A robot's pitch joint is carried on both sides: by the motor's disc on one, and by a free-turning bearing on the other. This part is the plate on the free side. Its datum is the joint's axis at the plate's inner face. There it holds a ball bearing, 15 × 24 × 5 mm, flush with that face. The bearing's inner ring, 17.9 mm across, must be reached from outside to press it on to its hub. At the top, the plate's edge meets a cross-plate 43 mm above the axis, in a rebate 8 mm wide. Four M3 screws come down through the cross-plate at ±7 and ±21 mm, 3 mm outside the inner face. The bearing loads the plate with up to 350 N, in any direction across the axis. Ten a year, indoors.

The screws enter the edge 3 mm from the inner face, so a 6 mm plate puts them in its middle, with equal metal on both sides. I mill it from 6061 and tap the edge in a jig, 9 mm deep.

The bearing sits in a 23.98 mm bore, 5 mm deep, as a light press fit. Behind it a 1 mm lip with a 22 mm hole stops the outer ring and lets a sleeve through to the inner one. A small chamfer leads the bearing in.

The plate is 54 mm wide and rounded below to a 27 mm radius, which leaves 15 mm of metal round the bearing. A sideways 350 N at the axis bends it at the top edge with 350 × 43 = 15,000 N mm, or 5 N/mm² in its own plane. The most loaded screw sees about 185 N. Six 6 mm holes round the bearing save just under 3 g.

CAD program (FreeCAD, mm):

```python
"""Idler cheek."""

import math

import FreeCAD as App
import Part
from FreeCAD import Vector

PITCH = {3: 0.5, 4: 0.7, 5: 0.8, 6: 1.0}  # ISO coarse threads
LEAD_IN = 0.5


def ring_of(count, radius, first=0):
    return [(radius * math.cos(a), radius * math.sin(a)) for a in (math.radians(first + 360 * k / count) for k in range(count))]


SIDE = 54
BEARING_D = 24
BEARING_WIDTH = 5
BEARING_SEAT = 23.98
CHEEK = 6
CHEEK_TAP, BEARING_LIP = 9, 22
TOP = 43  # of the cheeks, above the axis
SCREWS = (-21, -7, 7, 21)
HOLES = ring_of(6, 19.5, 30)
LIGHTENING = 6


def hole(d, depth, at=Vector(0, 0, 0), way=Vector(0, 0, 1)):
    return Part.makeCylinder(d / 2, depth, at, way)


def tapped(size, depth, at, way):
    """A blind thread, drilled three pitches deeper."""
    return [
        hole(size, depth, at, way),
        hole(size - PITCH[size], depth + 3 * PITCH[size], at, way),
    ]


def countersink(d):
    """A 90 degree cone, d across at the face."""
    return Part.makeCone(d / 2, d / 2 - 1, 1)


def cheek_outline():
    r = SIDE / 2
    left, right = Vector(-r, 0, 0), Vector(r, 0, 0)
    top_right, top_left = Vector(r, TOP, 0), Vector(-r, TOP, 0)
    return Part.Wire([
        Part.Arc(left, Vector(0, -r, 0), right).toShape(),
        Part.LineSegment(right, top_right).toShape(),
        Part.LineSegment(top_right, top_left).toShape(),
        Part.LineSegment(top_left, left).toShape(),
    ])


def make_idler_cheek():
    part = Part.Face(cheek_outline()).extrude(Vector(0, 0, CHEEK))
    cuts = []
    for x in SCREWS:
        cuts += tapped(3, CHEEK_TAP, Vector(x, TOP, CHEEK / 2), Vector(0, -1, 0))
    cuts.append(hole(BEARING_SEAT, BEARING_WIDTH))
    cuts.append(hole(BEARING_LIP, CHEEK))
    cuts.append(countersink(BEARING_D + 2 * LEAD_IN))
    cuts += [hole(LIGHTENING, CHEEK, Vector(x, y, 0)) for x, y in HOLES]
    for tool in cuts:
        part = part.cut(tool)
    return part.removeSplitter()


result = make_idler_cheek()
Part.show(result)
```
